The foot carries a toy robot along a string 1 to 1.5 mm thick. The same part must serve left and right, turned round. Take x from the robot's middle plane, where the string runs along y, and z from the foot's lowest point.

Two crank pins, 8 mm across, stand at y ±15, z 34.5, from x 12.95 to 16.65. Caps 10 mm across begin at 16.8. The pins carry the foot round a circle of 4.5 mm radius without tilting it. The other foot does the same half a turn later and stands on the same string, so the two are always 9 mm apart and must not touch.

The body's side is at x 12.5, and its underside comes down to z 18. One foot may carry 33 N. Indoor use; 120,000 a year.

A 3.6 mm plate with two 8.2 mm holes hangs on the pins. From it a leg leans out to x 31 and comes back to a rail that stays lower than the body, at most 15.8 mm high. At each end of the rail a bar reaches in to the string.

The bars decide whether the feet can pass. They are 5.6 mm wide and up to 6.4 high near the middle, a diagonal of 8.5 mm against the 9 mm between the feet.

Each bar has a notch 3 mm deep that narrows from 4.6 to 1.2 mm, so it finds the string and centres on it. The two notches lie over 40 mm apart and keep the foot in line.

ABS is stiff and tough. The mould opens sideways, so the core hollows the leg to 1.4 mm walls; two slides form the bars.

The part in CadQuery (millimetres):

```python
"""Foot."""

from math import radians, tan
import cadquery as cq

DRAFT, FINE_DRAFT = 1, 0.6
LEAD_IN = 0.3
RUN_PLAY = 0.2
HOLE_PITCH = 10
CRANK_Z, CRANK_Y, THROW = 39, 15, 4.5
PIVOT_Z = CRANK_Z - THROW  # of a foot, above its toes
PIN_D = 8
PLATE_X, PLATE_T, LOBE_R, WAIST = 13.1, 3.6, 6.7, 4.8
LEG_W, LEG_WALL = 12, 1.4
RAIL_X, RAIL_ROOT_Y, RAIL_HALF, SOLE_Z = 19.7, 5.5, 25.3, 6.6
LEG = ((PLATE_X + PLATE_T, 37.4), (31, 22.5), (29.1, 10.1), (RAIL_X, SOLE_Z), (RAIL_X, 15.8), (22, 18.5), (PLATE_X + PLATE_T, 27.8))
LEG_ROOMS = (  # cored from the inside
    ((PLATE_X, 27.4), (24.6, 27), (29.5, 22), (27.8, 11.1), (PLATE_X, 5.7)),
    ((PLATE_X, 29), (22.5, 29.2), (16.5, 35.5), (PLATE_X, 35.7)))
RAIL_ROOT = ((RAIL_X, SOLE_Z), LEG[2], (26.4, 15.6), LEG[4])
RAIL_END = ((RAIL_X, SOLE_Z), (24.6, 8.4), (21.6, 14.5), (RAIL_X, 14.6))
TRUSS = (((17, 13.7), (6.4, 14.3), (6.4, 10.2)), ((16.4, 12.1), (8.6, 9.4), (16.4, 9)))  # pockets: y, z
TRUSS_DEPTH = (2.8, 3.8)
TOE_Y, TOE_WALL = 17.6, 1.2
TOE = ((RAIL_X, SOLE_Z), RAIL_END[3], (15.4, 12.7), (11.9, 9.9), (11.2, 8), (11.2, 5.9), (12.9, 4.1))
TOE_WEB = (9.6, 11.8)  # between the pockets below and above
BAR_Y, BAR_W, BAR_EDGE_R = 18.9, 5.6, 0.5
BAR = ((12, 8.5), (4, 4.3), (2.2, 6.4), (-0.6, 6.3), (-4, 2.2), (-3.6, 0), (-1.9, 0), (-0.2, 3), (1, 3), (2.7, 0), (3.7, 0), (12, 5.3))  # with the notch for a 1.5 mm string, which the foot's play tips onto the middle


def section(points, y):
    """A wire through the points (x, z) of a cross section of the foot at y."""
    return cq.Wire.makePolygon([cq.Vector(x, y, z) for x, z in points], close=True)


def toe_plan():
    """The room of a toe block, seen from above: its inner side leans to the middle's mould half, its end to the outer one."""
    slope, x0, x1 = tan(radians(DRAFT)), BAR[4][0] - 2, LEG[1][0] + 2
    return [(x0, TOE_Y + slope * (RAIL_X - x0)), (x1, TOE_Y - slope * (x1 - RAIL_X)), (x1, RAIL_HALF - slope * (x1 - RAIL_X)), (x0, RAIL_HALF + slope * (RAIL_X - x0))]


def beside(x, y, angle, depth):
    """The room on one side of an upright plane through x, y that has draft."""
    plane = cq.Plane(origin=(x, y, 0), xDir=(0, 0, 1), normal=(tan(radians(angle)), 1, 0))
    return cq.Workplane(plane).rect(4 * PIVOT_Z, 4 * PIVOT_Z).extrude(depth)


def plate_cone(y, z, r0, r1):
    """A cone through the thickness of the plate."""
    return cq.Workplane(obj=cq.Solid.makeCone(r0, r1, PLATE_T, cq.Vector(PLATE_X, y, z), cq.Vector(1, 0, 0)))


rise = tan(radians(DRAFT))

toe = (
    cq.Workplane("XZ", origin=(0, RAIL_HALF + 1, 0))
    .polyline(TOE).close().extrude(RAIL_HALF)
    .intersect(cq.Workplane("XY").polyline(toe_plan()).close().extrude(PIVOT_Z))
)

# The bar reaches to the middle and hooks over the string.
hook = section(BAR, BAR_Y)
corners = [
    min(hook.Vertices(), key=lambda v: (v.Center() - cq.Vector(BAR[k][0], BAR_Y, BAR[k][1])).Length)
    for k in (1, 2, 3, 4, 5, 7, 8)
]
hook = hook.fillet2D(BAR_EDGE_R, corners)
bar = cq.Workplane(obj=cq.Solid.extrudeLinear(hook, [], cq.Vector(0, BAR_W, 0), FINE_DRAFT))
# The side of a bar that looks at the other one has draft.
bar = bar.cut(beside(BAR[0][0] + 1, BAR_Y, FINE_DRAFT, -BAR_W))

rail = (
    cq.Workplane(obj=cq.Solid.makeLoft([section(RAIL_ROOT, RAIL_ROOT_Y), section(RAIL_END, RAIL_HALF)], True))
    .cut(beside(RAIL_X, RAIL_HALF, DRAFT, BAR_W))
    .union(toe)
)
# Truss pockets from the inside, and the two pockets of the toe block.
for pocket, depth in zip(TRUSS, TRUSS_DEPTH):
    rail = rail.cut(cq.Workplane("YZ", origin=(RAIL_X, 0, 0)).polyline(pocket).close().extrude(depth, taper=DRAFT))
middle, width = (TOE_Y + RAIL_HALF) / 2, RAIL_HALF - TOE_Y - 2 * TOE_WALL
spread = 2 * HOLE_PITCH * rise
rail = rail.cut(
    cq.Workplane("YZ", origin=(RAIL_X - HOLE_PITCH, middle, TOE_WEB[1] + HOLE_PITCH / 2))
    .rect(width + spread, HOLE_PITCH + spread)
    .extrude(HOLE_PITCH, taper=DRAFT)
)
rail = rail.cut(
    cq.Workplane("YZ", origin=(TOE[-1][0] + TOE_WALL + 2 * HOLE_PITCH, middle, TOE_WEB[0] - HOLE_PITCH / 2))
    .rect(width + 2 * spread, HOLE_PITCH + 2 * spread)
    .extrude(-2 * HOLE_PITCH, taper=DRAFT)
)
rail = rail.union(bar)

leg = (
    cq.Workplane("XZ").polyline(LEG).close().extrude(LEG_W, both=True)
    .intersect(
        cq.Workplane("YZ", origin=(PLATE_X + PLATE_T, 0, 0))
        .rect(LEG_W, 4 * PIVOT_Z).extrude(PIVOT_Z, taper=DRAFT)
    )
)

# The plate: a waist between two lobes, with draft all around.
shrink = PLATE_T * rise
low, high = PIVOT_Z - LOBE_R, PIVOT_Z + (LOBE_R + WAIST) / 2
waist_r = (CRANK_Y**2 + WAIST**2 - LOBE_R**2) / (2 * (LOBE_R - WAIST))
foot = (
    cq.Workplane("XZ")
    .polyline([(PLATE_X, low), (PLATE_X + PLATE_T, low + shrink), (PLATE_X + PLATE_T, high - shrink), (PLATE_X, high)])
    .close()
    .extrude(CRANK_Y, both=True)
    .cut(plate_cone(0, PIVOT_Z + WAIST + waist_r, waist_r, waist_r + shrink))
)
for y in (-CRANK_Y, CRANK_Y):
    foot = foot.union(plate_cone(y, PIVOT_Z, LOBE_R, LOBE_R - shrink))

foot = foot.union(leg).union(rail).union(rail.mirror("XZ"))

for room in LEG_ROOMS:  # the leg is open to the inside
    foot = foot.cut(
        cq.Workplane("XZ").polyline(room).close().extrude(LEG_W, both=True)
        .intersect(
            cq.Workplane("YZ", origin=(PLATE_X, 0, 0))
            .rect(LEG_W - 2 * LEG_WALL, 4 * PIVOT_Z).extrude(PIVOT_Z, taper=DRAFT)
        )
    )

# Pivot holes, with a chamfered mouth on the inside.
pivots = cq.Workplane(cq.Plane(origin=(PLATE_X, 0, PIVOT_Z), xDir=(0, 1, 0), normal=(-1, 0, 0)))
foot = (
    foot.copyWorkplane(pivots)
    .pushPoints([(-CRANK_Y, 0), (CRANK_Y, 0)])
    .cskHole(PIN_D + RUN_PLAY, PIN_D + RUN_PLAY + 2 * LEAD_IN, 90)
)

result = foot
```
